At the tip of a robot's arm, this housing joins the arm tube, the gripper's bearing and its drive. Heights count upward from the gripper's mounting face. A seal 100 x 120 x 8 mm sits at 18 to 26 mm, and a bearing of 120 mm outside diameter at 27 to 42 mm, held by eight M5 screws on a 105 mm circle. The reducer lands at 52 mm, with a 90 mm pilot, a 138 mm flange and M6 places every 30 degrees on 128 mm; its 62 mm wide neck leaves toward the elbow and covers three of them. The arm is a 110 mm square tube with its axis at 85 mm, and a lid with four M5 screws closes the top at 140 mm. The bearing carries 1.8 kN and 310 N m of tilt, and the drive reacts with 480 N m. Sixty a year.

Every interface except the neck and the arm tube is round and on one axis, so the part is turned, from S355 hollow bar that welds well to the arm. Outside it is 160 mm. The upper bore of 140 mm takes the reducer's flange and leaves a 10 mm wall for the lid's M5 threads.

A floor from 42 to 52 mm separates drive and bearing: the reducer centres in its 90 mm bore, and the bearing hangs under it. One 120 mm bore serves bearing and seal. Bearing seat, 90 mm bore, both faces of the floor and threads are finished after welding, which would distort them and set the drive askew to the bearing.

A slot 80 mm wide, open at the top, lets the reducer drop in with its neck. Nine M6 screws remain, and 480 N m puts 480 / 0.064 / 9 = 830 N on each. The bearing's screws see at most about 1.7 kN each.

The part in FreeCAD (millimetres):

```python
"""Wrist housing."""

import math
import FreeCAD as App
import Part
from FreeCAD import Vector


def ring_of(d, count, start=0.0, at=(0, 0)):
    """Points on a bolt circle."""
    turns = [math.radians(start + 360 * k / count) for k in range(count)]
    return [(at[0] + d / 2 * math.cos(t), at[1] + d / 2 * math.sin(t)) for t in turns]


G18, G14, PG11, SENSOR_D = 9.73, 13.16, 18.6, 18
PITCH = {4: 0.7, 5: 0.8, 6: 1, 8: 1.25, 10: 1.5, 12: 1.75, 16: 2, 20: 2.5, G18: 0.907, G14: 1.337, PG11: 1.411, SENSOR_D: 1}
TAP_DRILL = {4: 3.3, 5: 4.2, 6: 5, 8: 6.8, 10: 8.5, 12: 10.2, 16: 14, 20: 17.5, G18: 8.8, G14: 11.8, PG11: 17.5, SENSOR_D: 17}
OUTER_Z = 2640
WRIST_Z = 2555
OUTER_W = 110
WRIST_D, WRIST_BORE, WRIST_FOOT, WRIST_FLOOR = 160, 140, 17, 52
WRIST_TOP = OUTER_Z + OUTER_W / 2 - WRIST_Z
CROSSED_OD = 120
CROSSED_B = 15
CROSSED_Z = 27
CROSSED_OUTER = ring_of(105, 8)
WRIST_PILOT = 90
WRIST_NECK = 62
WRIST_SCREWS = ring_of(128, 12, -30)[:9]  # the reducer's neck covers the other three places
TIP_RIM_SCREWS = [p for a in (25, 155) for p in ring_of(150, 2, a)]
NECK_SLOT = WRIST_NECK + 18


def drill(shape, points, level, d, depth):
    """Holes going down from that level."""
    return shape.cut([Part.makeCylinder(d / 2, depth, Vector(x, y, level - depth)) for x, y in points])


def tap(shape, points, level, d, depth):
    """A blind thread, with its tap hole three pitches deeper."""
    shape = drill(shape, points, level, d, depth)
    return drill(shape, points, level, TAP_DRILL[d], depth + math.ceil(3 * PITCH[d]))


def turned(*profile):
    """Revolves a profile of (radius, z) about z."""
    points = [Vector(x, 0, z) for x, z in profile]
    section = Part.Face(Part.makePolygon(points + points[:1]))
    return section.revolve(Vector(0, 0, 0), Vector(0, 0, 1), 360)


def window(w, h, r, depth, corner):
    """A box along y with its four long corners rounded."""
    opening = Part.makeBox(w, depth, h, corner)
    return opening.makeFillet(r, [e for e in opening.Edges if e.BoundBox.YLength > depth / 2])


def make_wrist_housing():
    r, bore, seat, floor = WRIST_D / 2, WRIST_BORE / 2, CROSSED_OD / 2, CROSSED_Z + CROSSED_B
    housing = turned((seat + 0.8, WRIST_FOOT), (r - 1, WRIST_FOOT), (r, WRIST_FOOT + 1), (r, WRIST_TOP), (bore, WRIST_TOP), (bore, WRIST_FLOOR),
                     (WRIST_PILOT / 2 + 0.5, WRIST_FLOOR), (WRIST_PILOT / 2, WRIST_FLOOR - 0.5), (WRIST_PILOT / 2, floor), (seat, floor), (seat, WRIST_FOOT + 0.8))
    # the slot is open at the top and starts 1 mm outside the wall
    housing = housing.cut(window(NECK_SLOT, 2 * (WRIST_TOP - WRIST_FLOOR - 1), 8, 25 + 1, Vector(-NECK_SLOT / 2, -r - 1, WRIST_FLOOR + 1)))
    housing = drill(housing, CROSSED_OUTER, WRIST_FLOOR, 5, WRIST_FLOOR - floor)
    housing = tap(housing, WRIST_SCREWS, WRIST_FLOOR, 6, 10)
    housing = tap(housing, TIP_RIM_SCREWS, WRIST_TOP, 5, 10)
    return housing


result = make_wrist_housing()
Part.show(result)
```
